One shaft joins everything at the robot's elbow. All places are from the arm's middle plane.

The lower arm holds it in two ears, from 75 to 125 on each side, bored 66 on the right and 64 on the left. The shaft must not turn or creep in them. Outside each ear runs a taper roller bearing, 60 × 110 × 23.75, with its outer face at 166. An M60 × 1.5 nut pushes each bearing inward to set the play, and ends at 194.

Further out on the right, two bearings of 50 bore fill 195 to 292 with their gap. On the left, one of 50 × 90 × 23 ends at 292, behind a loose spacer that starts at 195. A nut M50 × 1.5, 14 thick, closes each end.

The 60 mm bearings carry 13 kN each. A balancer pulls at 280.5 on the left with 17.5 kN, the same way. 1,000 a year.

The hard case is the left end. Just outside the ear, the balancer makes 17.5 × 0.152 = 2.65 kN m and the arm bearing adds about 0.35. On 60 mm that is 142 MPa. At the 50 mm step it is 17.5 × 0.0855 = 1.5 kN m, or 122 MPa. Both repeat with every cycle, so the shaft is turned from 42CrMo4.

It is pressed in from the right, 0.06 mm tight in each ear. Because the left seat is 2 mm smaller, it passes the right ear freely, and both seats start to grip only over their last 50 mm. A collar 74 across and 4 thick stops it against the right ear.

The 60 mm seats are ground only 0.01 over size, so that the nuts can still push the bearings along. The shoulders at 195 locate the outer bearings independently of that setting. The M50 threads run on to 308, 2 mm past the nuts.

CAD program (CadQuery, mm):

```python
"""Elbow shaft."""

import cadquery as cq

TIGHT = 0.03
CONE_GRIP = 0.01  # j6: a nut pushes the cone along, to set the play

EAR_IN, EAR_OUT, EAR_BORES = 75, 125, {-1: 66, 1: 64}
ELBOW_COLLAR = 166
ELBOW_BEARING, ROCKER_BEARING = (60, 110, 23.75), (50, 90, 21.75)  # 30212, 30210
ROCKER_COLLAR = 195
RING_NUT_Y = 292
JOURNAL_END = 308

ELBOW_SEAT, ROCKER_SEAT = ((sizes[0] + CONE_GRIP) / 2 for sizes in (ELBOW_BEARING, ROCKER_BEARING))


def elbow_shaft_half(way):
    """From the middle outward: the seat in the ear, with a collar on the right, then the two bearing seats, each with its thread."""
    ear = EAR_BORES[way] / 2 + TIGHT
    if way < 0:
        points = [
            (EAR_BORES[1] / 2 + TIGHT, EAR_IN - 1),
            (ear, EAR_IN),
            (ear, EAR_OUT),
            (37, EAR_OUT),
            (37, EAR_OUT + 3.5),
            (36.5, EAR_OUT + 4),
            (ELBOW_SEAT + 1.5, EAR_OUT + 4),
            (ELBOW_SEAT, EAR_OUT + 5.5),
        ]
    else:
        points = [
            (ear, EAR_OUT),
            (31.3, EAR_OUT + 0.7),
            (30.4, EAR_OUT + 3),
            (ELBOW_SEAT, EAR_OUT + 3.6),
        ]
    points += [
        (ELBOW_SEAT, ELBOW_COLLAR - 4),
        (30, ELBOW_COLLAR - 3),
        (30, ROCKER_COLLAR - 1),
        (29, ROCKER_COLLAR),
        (ROCKER_SEAT + 0.8, ROCKER_COLLAR),
        (ROCKER_SEAT, ROCKER_COLLAR + 0.8),
        (ROCKER_SEAT, RING_NUT_Y - 4),
        (25, RING_NUT_Y - 3),
        (25, JOURNAL_END - 1),
        (24, JOURNAL_END),
        (0, JOURNAL_END),
    ]
    return [(r, way * z) for r, z in points][::way]


result = (
    cq.Workplane("XZ")
    .polyline(elbow_shaft_half(-1) + elbow_shaft_half(1))
    .close()
    .revolve(360, (0, 0, 0), (0, 1, 0))
)
```
